At 6,000 a year, this part closes the rear of a lathe encoder against coolant splashes and carries its socket. All positions run back from the encoder's mounting face. The housing is 58 mm across up to a shoulder at 17.5 mm, then a 54.4 mm spigot to 23.5 mm with three radial M2.5 threads at 21.5 mm, 120° apart and one of them on the socket's side, then a 53.5 mm neck to 29 mm, whose 1.5 mm O-ring sits at 26.3 mm in a groove 51.2 mm across. Inside, a 50 mm circuit board lies at 41 to 42.6 mm, its screw heads reach 44.5 mm, and the lead needs about 10 mm more. The socket faces sideways: flange 26 mm square, M2 screws on a 20 mm square, a 16.8 mm neck reaching 3 mm in, and a 21 x 1 O-ring under the flange. A guard stands at 70 mm.

A cup with a block on its side would waste most of a solid billet, so at this volume it is die-cast in A380, with one slide for the block and its port. Walls start at 2.4 mm. The outside leans 0.5°, the inside and the block 1°, and the port 3°.

The fits are bored afterwards: 54.5 mm over the spigot, then a slope down to 53.6 mm that eases the O-ring onto its seat. The fitted ring clears the screw holes in the wider bore by 0.15 mm. Those holes are countersunk, so the heads sit in the wall.

The block is 26.5 mm square to back the socket's flange; centred at 47.5 mm, it stays within the cover's 61 mm length. The block's face is milled flat, with a groove 0.8 mm deep that squeezes the 1 mm cord 20%. The M2 holes are blind and lie outside that seal. Black powder coat protects the outside.

The model, in FreeCAD:

```python
"""Cover."""

import math

import FreeCAD as App
import Part
from FreeCAD import Vector

EDGE = 0.5  # broken edges
BARREL_D, BARREL_END = 58, 17.5
SPIGOT_END = 23.5
M2 = 2
M2_PITCH = 0.4
M2_DEPTH = 5
M2_DRILL_DEPTH = 6.5
COVER_END, COVER_R = 61, 2.5
OUTER_DRAFT, BLOCK_DRAFT = 0.5, 1  # straight walls lean to leave the die
COVER_WALL, INNER_DRAFT, CAST_STOCK = 2.4, 1, 0.5
COVER_BORE, SEAL_BORE, COVER_BORE_END, LEAD_IN_L = 54.5, 53.6, 29.5, 1.2  # a slope eases each bore onto its seat
COVER_SCREW_Z, COVER_SCREW_ANGLES = 21.5, (60, 180, 300)
HEAD_D, HEAD_R, HEAD_RIM, COVER_HOLE = 4.7, 28.9, 0.2, 2.9  # ISO 7046 countersunk head
COVER_SINK = HEAD_D + BARREL_D - 2 * (HEAD_R - HEAD_RIM)
CAST_RIM = BARREL_END - CAST_STOCK
COVER_BORES = [(COVER_BORE + EDGE, BARREL_END), (COVER_BORE, BARREL_END + LEAD_IN_L / 2), (COVER_BORE, SPIGOT_END),
               (SEAL_BORE, SPIGOT_END + LEAD_IN_L), (SEAL_BORE, COVER_BORE_END)]
BLOCK_W, BLOCK_R, BLOCK_TOP, BLOCK_DEPTH, BLOCK_Z = 26.5, 2, 37.5, 14, 47.5
PORT_D, PORT_DRAFT = 18.5, 3
PORT_GROOVE_D = 22
PORT_GROOVE_W = 1.5
PORT_GROOVE_DEPTH = 0.8
SOCKET_PITCH = 20
SOCKET_FACE = App.Placement(Vector(-BLOCK_TOP, 0, BLOCK_Z), App.Rotation(Vector(0, 1, 0), -90))
SOCKET_HOLES = [(x * SOCKET_PITCH / 2, y * SOCKET_PITCH / 2) for x in (-1, 1) for y in (-1, 1)]
DOWN = Vector(0, 0, -1)


def radial(r, angle, z):
    """A place at radius r whose z points away from the shaft."""
    return (App.Placement(Vector(), App.Rotation(Vector(0, 0, 1), angle))
            * App.Placement(Vector(r, 0, z), App.Rotation(Vector(0, 1, 0), 90)))


def turned(profile):
    """The solid of a half section of (diameter, z) points."""
    points = [Vector(d / 2, 0, z) for d, z in profile]
    face = Part.Face(Part.makePolygon(points + points[:1]))
    return face.revolve(Vector(0, 0, 0), Vector(0, 0, 1), 360)


def tapped(d, pitch, depth, drilled):
    """The room of a blind tapped hole that runs down from z = 0."""
    core = d - pitch
    return turned([(0, 0), (d, 0), (d, -depth), (core, -depth), (core, -drilled), (0, -drilled - 0.3 * core)])


def drafted(r, top, draft, top_r):
    """A round body from the cast rim to top, with a rounded top edge."""
    height = top - CAST_RIM
    body = Part.makeCone(r, r - height * math.tan(math.radians(draft)), height, Vector(0, 0, CAST_RIM))
    return body.makeFillet(top_r, [e for e in body.Edges if e.CenterOfMass.z > top - 0.01])


def square(width, z):
    w = width / 2
    return Part.makePolygon([Vector(-w, -w, z), Vector(w, -w, z), Vector(w, w, z), Vector(-w, w, z),
                             Vector(-w, -w, z)])


def cover_room():
    return drafted(BARREL_D / 2 - COVER_WALL, COVER_END - COVER_WALL, INNER_DRAFT, COVER_R / 2)


def cover_casting():
    root_w = BLOCK_W + 2 * BLOCK_DEPTH * math.tan(math.radians(BLOCK_DRAFT))
    block = Part.makeLoft([square(BLOCK_W, 0), square(root_w, -BLOCK_DEPTH)], True, True)
    corners = [e for e in block.Edges if abs(e.CenterOfMass.z + BLOCK_DEPTH / 2) < 0.1]
    block = block.makeFillet(BLOCK_R, corners).transformed(SOCKET_FACE.toMatrix())

    cover = drafted(BARREL_D / 2, COVER_END, OUTER_DRAFT, COVER_R)
    cover = cover.fuse(block).removeSplitter()
    # the seam where the block meets the barrel
    seam = [e for e in cover.Edges if all(-BLOCK_TOP + 1 < v.X < 0 for v in e.Vertexes)]
    cover = cover.makeFillet(EDGE, seam)
    cover = cover.cut(cover_room())

    port_depth = BLOCK_DEPTH + CAST_STOCK
    port = Part.makeCone(PORT_D / 2, PORT_D / 2 - port_depth * math.tan(math.radians(PORT_DRAFT)), port_depth,
                         Vector(0, 0, CAST_STOCK), DOWN)
    return cover.cut(port.transformed(SOCKET_FACE.toMatrix()))


cover = cover_casting()
cover = cover.cut(turned([(0, CAST_RIM), (BARREL_D + 2 * EDGE, CAST_RIM), (BARREL_D + 2 * EDGE, BARREL_END + 2 * EDGE),
                          (BARREL_D - 2 * EDGE, BARREL_END), *COVER_BORES, (0, COVER_BORE_END)]))

screw = Part.makeCylinder(COVER_HOLE / 2, 2 * COVER_WALL, Vector(0, 0, 0), DOWN)
screw = screw.fuse(Part.makeCone(COVER_SINK / 2, 0, COVER_SINK / 2, Vector(0, 0, 0), DOWN))
for a in COVER_SCREW_ANGLES:
    cover = cover.cut(screw.transformed(radial(BARREL_D / 2, a, COVER_SCREW_Z).toMatrix()))

for x, y in SOCKET_HOLES:
    hole = tapped(M2, M2_PITCH, M2_DEPTH, M2_DRILL_DEPTH).translated(Vector(x, y, 0))
    cover = cover.cut(hole.transformed(SOCKET_FACE.toMatrix()))

groove = Part.makeCylinder((PORT_GROOVE_D + PORT_GROOVE_W) / 2, PORT_GROOVE_DEPTH, Vector(0, 0, 0), DOWN)
groove = groove.cut(Part.makeCylinder((PORT_GROOVE_D - PORT_GROOVE_W) / 2, PORT_GROOVE_DEPTH, Vector(0, 0, 0), DOWN))
cover = cover.cut(groove.transformed(SOCKET_FACE.toMatrix()))

result = cover
Part.show(result)
```
